A box with seasoning tanks and pumps spans the cooker's open bay, and it needs a support at each end, standing on the cabinets. Measure from the cabinet top's edge at the bay and from the box's front face. The box is 515 mm deep, its underside is 142 mm above the cabinet top, and its end is 17 mm out from the edge.

Water hose or cables must climb from cabinet to box out of sight, in a sleeve of 13.4 mm outside diameter, 8.5 mm out and 110 mm back. A separate flat plate will close the support's outer side after welding.

Full, the box weighs about 50 kg, and somebody will push it sideways with 300 N. Steam and splashes are constant. Two a machine, 400 a year; keep the look slim from the front.

Seen from the front, the support can be as slim as the sleeve inside it allows. I make it a shallow channel, 17 mm wide and flush with the box's end. With 1.5 mm for its web and as much for the closing plate, 14 mm stay free for the 13.4 mm sleeve.

From front to back it runs the full 515 mm of the box. That gives long welds above and below and holds the box firmly against nodding. Strength isn't in question: half of 50 kg is 245 N on each support. The closing plate is welded to the flanges and not to the cabinet, so at the foot the open channel takes half of the sideways push alone: 150 N x 142 mm on 270 mm3 gives 79 MPa, and 304 yields at 210 MPa.

The web faces the bay as one smooth sheet, and the two flanges turn outward with 1.5 mm inside radii, so the visible front edge is a bend and not a seam. The open outer side gives access until the plate goes on.

The material is 304, laser-cut, bent twice, 142 mm high, with square ends for welding.

The model, in CadQuery:

```python
"""Bridge post, drawn for the right side; the left one is turned half round.

x = 0 is the cabinet top's edge at the bay, y = 0 the middle of the box's depth (its front face is at y = -257.5), z = 0 the cabinet top.
"""

import cadquery as cq

SHEET = 1.5
BAY = 375  # half the width between the cabinets
BAY_DEPTH = 1050
TOP = 1200
BRIDGE_X = 392
BRIDGE_Y = 535
BRIDGE_Z = 1342

BRIDGE_L = BAY_DEPTH - BRIDGE_Y

w, height = BRIDGE_X - BAY, BRIDGE_Z - TOP

# Inside radii of the bends are one thickness, outside radii two
inside = (
    cq.Workplane("XY", origin=(SHEET, 0, 0))
    .box(w, BRIDGE_L - 2 * SHEET, height, centered=(False, True, False))
    .edges("|Z and <X")
    .fillet(SHEET)
)

result = (
    cq.Workplane("XY")
    .box(w, BRIDGE_L, height, centered=(False, True, False))
    .edges("|Z and <X")
    .fillet(2 * SHEET)
    .cut(inside)
)
```
